- Keeps rain and spray out of a robot's hull where the charging contacts pass its end wall.
- Datum: the middle of the contact carrier, x across, y up.
- The carrier's back is flat, 250 × 82 mm. The painted wall behind it is parallel. Two spacer rings, 10 mm across, at (±53, 0) hold the gap at 2.0 mm.
- Six live hexagon nuts and posts, 8.1 mm over their corners, cross the gap at x -72, 0 and 72, y ±21. The wall has an 18 mm hole round each. They carry up to 43.8 V.
- -20 to +40 °C, sun at the edge.
- The carrier is taken off now and then for repair.
- Quantity: 100 a year.

Folded and painted sheet isn't flat enough for a thin hard gasket, and the gap is fixed at 2 mm. Closed-cell EPDM sponge, 3 mm thick, is squeezed by a third there and follows the wall. It stands weather and frost, and doesn't soak.

The outline is 176 × 74 mm with 8 mm corners. That leaves a band at least 7 mm wide outside the wall's 18 mm holes, and stays within the carrier's back.

The six holes for the live hexagons are 12 mm: about 2 mm clear of their corners, but 3 mm smaller all round than the holes in the wall. So the sponge covers the metal's edge. Two 10 mm holes fit round the spacer rings, which also place the gasket.

It is laser cut from sheet, which needs no tool at 100 a year.

CAD program (OpenSCAD, mm):

```openscad
// Carrier gasket.

$fn = 96;

SPONGE = 3;
SPACER_D = 10;
CARRIER_PAD = [200, 72, 12];
STRIP_L = 166;
STRIP_Z = 21;
STRIP_PITCH = 72;
CARRIER_SCREW = 53;
SIGNS = [-1, 1];
STRIP_SCREWS = [for (s = SIGNS, x = [-STRIP_PITCH, 0, STRIP_PITCH]) [x, s * STRIP_Z]];
CARRIER_SCREWS = [for (s = SIGNS) [s * CARRIER_SCREW, 0]];

module holes(d, at) {
    for (p = at) translate(p) circle(d = d);
}

module rounded_rect(x, y, r) {
    offset(r) square([x - 2 * r, y - 2 * r], center = true);
}

linear_extrude(SPONGE)
    difference() {
        rounded_rect(STRIP_L + 10, CARRIER_PAD[1] + 2, 8);
        holes(12, STRIP_SCREWS);
        holes(SPACER_D, CARRIER_SCREWS);
    }
```
